Carry a 12 g camera under a toy drone's belly, from its left only, as seen from the front, and let the user tilt it by hand from level to 45° nose down. It must stay put.

Datum: the tilt axis, in the camera's middle plane. The belly is flat, 16.7 mm above, with two 1.3 mm pilots 19.2 mm to the left, 18 and 26 mm behind the axis. The camera's side wall is 16.3 mm to the left. From it a 6 mm trunnion runs out to a cap, 23.6 mm across, that starts at 22 mm and turns with the camera. A lug on the wall, 2.8 mm high, is centred 8 mm below the axis; it reaches 18 mm to the left and 3.6 mm forward. Above the axis, the camera's back sweeps a radius of 16.1 mm.

In a fall the camera pulls with 12 N. 60,000 a year.

The gap between camera wall and cap is only 5.7 mm, so the bracket is a flat ABS moulding 5.2 mm thick, drawn along the tilt axis. A 25 mm ring surrounds the trunnion's bearing, and an arm rises behind it to a foot on the belly. The foot's two screw holes lie across the draw, so the mould needs a slide with two pins, pulled out through the foot's top.

Friction comes from a rubber ring, 6 × 1.5 mm, in a groove at the camera's side, squeezed by 18%. The lug runs in a curved slot through the 1 mm web, and the slot's ends are the stops at 0 and 45°.

A camera hung from one side twists its support: 12 N at 19 mm is 230 N mm. Five ribs tie the bearing to the ring, and the arm is cored out but keeps a rib toward the foot. The foot is 3.6 mm thick and widens by 4 mm behind the camera, outside its sweep. I expect it to hold about twice the 12 N, which a test must show.

CAD program (CadQuery, mm):

```python
"""Camera bracket. The drum's fixed ring with the trunnion's bearing, on an arm and a foot under the belly."""

import math
import cadquery as cq

CORNERS = [(-1, -1), (1, -1), (1, 1), (-1, 1)]  # front left, front right, rear right, rear left
WALL = 1.0
DRAFT = 1.0
CLEAR = 2.1
BOX_Z = 58.3
BOARD_Y = 8
BOARD_SCREWS = [(x * 19.2, BOARD_Y + y * 17) for x, y in CORNERS]
CAMERA_AT, CAMERA_TILT = (0, -27, 41.6), 45
DRUM_D = 25
DRUM_IN = 16.6
DRUM_OUT = 21.8
TRUNNION_D = 6
RING_CORD = 1.5
RING_GROOVE = 2
STOP_R, STOP_W, STOP_L = 8, 2.8, 3.6  # the lug that ends the tilt
BRACKET_SCREWS, BRACKET_FOOT, BRACKET_HEEL, BRACKET_KNEE, BRACKET_LEDGE = [BOARD_SCREWS[0], (BOARD_SCREWS[0][0], -1)], 3.6, 16, 5, 4
BRACKET_END = BRACKET_SCREWS[1][1] - CAMERA_AT[1] + 3
TO_LEFT = (0, 0, 0), (0, 1, 0), -90


def tan(degrees):
    return math.tan(math.radians(degrees))


def post(d, root, tip, taper=DRAFT):
    """A drafted boss or core pin along z, d across at its tip."""
    length = abs(tip - root)
    cone = cq.Solid.makeCone(
        d / 2 + length * tan(taper), d / 2, length,
        cq.Vector(0, 0, root), cq.Vector(0, 0, 1 if tip > root else -1),
    )
    return cq.Workplane(obj=cone)


def rib(length, width, root, tip, taper=DRAFT):
    """A drafted rib along z, with the sizes of its tip."""
    spread = 2 * (tip - root) * tan(taper)
    return (
        cq.Workplane("XY", origin=(0, 0, root))
        .rect(length + spread, width + spread)
        .workplane(offset=tip - root)
        .rect(length, width)
        .loft(ruled=True)
    )


def prism(outline, length, taper=DRAFT):
    """A drafted prism along x from the drum's inner end, with the sizes of its root."""
    root = cq.Location(cq.Plane.named("YZ", (-DRUM_IN, 0, 0)))
    tip = outline.offset2D(-abs(length) * tan(taper), "intersection")[0]
    solid = cq.Solid.makeLoft([outline.moved(root), tip.moved(root * cq.Location((0, 0, length)))])
    return cq.Workplane(obj=solid)


def bracket_pocket():
    """Cores the bracket's arm out from the camera's side"""
    outline = (
        cq.Sketch()
        .polygon([(6.2, 9), (10.2, 13), (BRACKET_HEEL - 1.7, 13), (BRACKET_HEEL - 1.7, BRACKET_KNEE + 0.4), (10.6, -1.4), (6.2, 9)])
        .circle(DRUM_D / 2, mode="s")
        .rect(2 * DRUM_D, 1.2, angle=35, mode="s")  # leaves a rib from the ring to the foot
        .vertices()
        .fillet(0.5)
    )
    return [prism(face.outerWire(), DRUM_IN + 1.1 - DRUM_OUT) for face in outline]


top, end = BOX_Z - CAMERA_AT[2], BRACKET_END
arm = cq.Wire.makePolygon(
    [(4, 9, 0), (11.5, top, 0), (end, top, 0), (end, top - BRACKET_FOOT, 0), (BRACKET_HEEL, top - BRACKET_FOOT, 0), (BRACKET_HEEL, BRACKET_KNEE, 0), (11.2, -4.8, 0)],
    close=True,
)  # the arm fills the end of the gap over the drum
ledge = cq.Wire.makePolygon(
    [(BRACKET_HEEL - 1.5, top, 0), (BRACKET_HEEL - 1.5, 8.5, 0), (BRACKET_HEEL, 8, 0), (BRACKET_HEEL, top - BRACKET_FOOT, 0), (end, top - BRACKET_FOOT, 0), (end, top, 0)],
    close=True,
)  # widens the foot and its heel behind the camera
bracket = (
    post(DRUM_D - 2 * (DRUM_OUT - DRUM_IN) * tan(0.7), DRUM_IN, DRUM_OUT, 0.7)
    .rotate(*TO_LEFT)
    .union(prism(arm, DRUM_IN - DRUM_OUT, 0.7))
    .union(prism(ledge, BRACKET_LEDGE, 0.7))
)
for core in bracket_pocket():
    bracket = bracket.cut(core)

# all inside the drum
spoke = rib(8, WALL, DRUM_IN + WALL, DRUM_OUT - 0.3).val()
ribs = (  # ribs from the bearing to the ring
    cq.Workplane("XY")
    .polarArray(DRUM_D / 2 - 4.6, -110, 220, 5)
    .eachpoint(lambda loc: spoke.moved(loc))
)
bearing = (
    post(TRUNNION_D + 4.6, DRUM_IN + WALL, DRUM_IN + 3)
    .union(post(TRUNNION_D + 2.2, DRUM_IN + 3, DRUM_OUT))
    .union(ribs)
)
drum_end = cq.Workplane("ZY", origin=(-DRUM_IN, 0, 0))
bracket = (
    bracket.cut(post(DRUM_D - 2.3, DRUM_OUT, DRUM_IN + WALL).rotate(*TO_LEFT))
    .union(bearing.rotate(*TO_LEFT))
    .cut(drum_end.circle(TRUNNION_D / 2 + 0.1).extrude(DRUM_OUT - DRUM_IN))
    .cut(drum_end.circle(TRUNNION_D / 2 + RING_CORD * 0.82).extrude(RING_GROOVE))  # squeezes a 6 x 1.5 O-ring by 18%
    .cut(post(TRUNNION_D + 2.3, DRUM_IN, DRUM_IN + 0.4, 35).rotate(*TO_LEFT))
)

# slot for the camera's lug; its ends are the stops
tilt = math.radians(CAMERA_TILT)
sector = (
    cq.Workplane("YZ", origin=(-DRUM_IN, 0, 0))
    .polyline([(0, 0), (-STOP_L, 0), (-STOP_L, -DRUM_D), (DRUM_D * math.sin(tilt), -DRUM_D * math.cos(tilt))])
    .close()
    .extrude(-WALL)
)
slot = (
    cq.Workplane("YZ", origin=(-DRUM_IN, 0, 0))
    .circle(math.hypot(STOP_R + STOP_W / 2, STOP_L) + 0.3)
    .circle(STOP_R - STOP_W / 2 - 0.4)
    .extrude(-WALL)
    .intersect(sector)
)
bracket = bracket.cut(slot)

for x, y in BRACKET_SCREWS:
    bracket = bracket.cut(post(CLEAR, top, top - BRACKET_FOOT - 0.2).translate((x, y - CAMERA_AT[1], 0)))

result = bracket
```
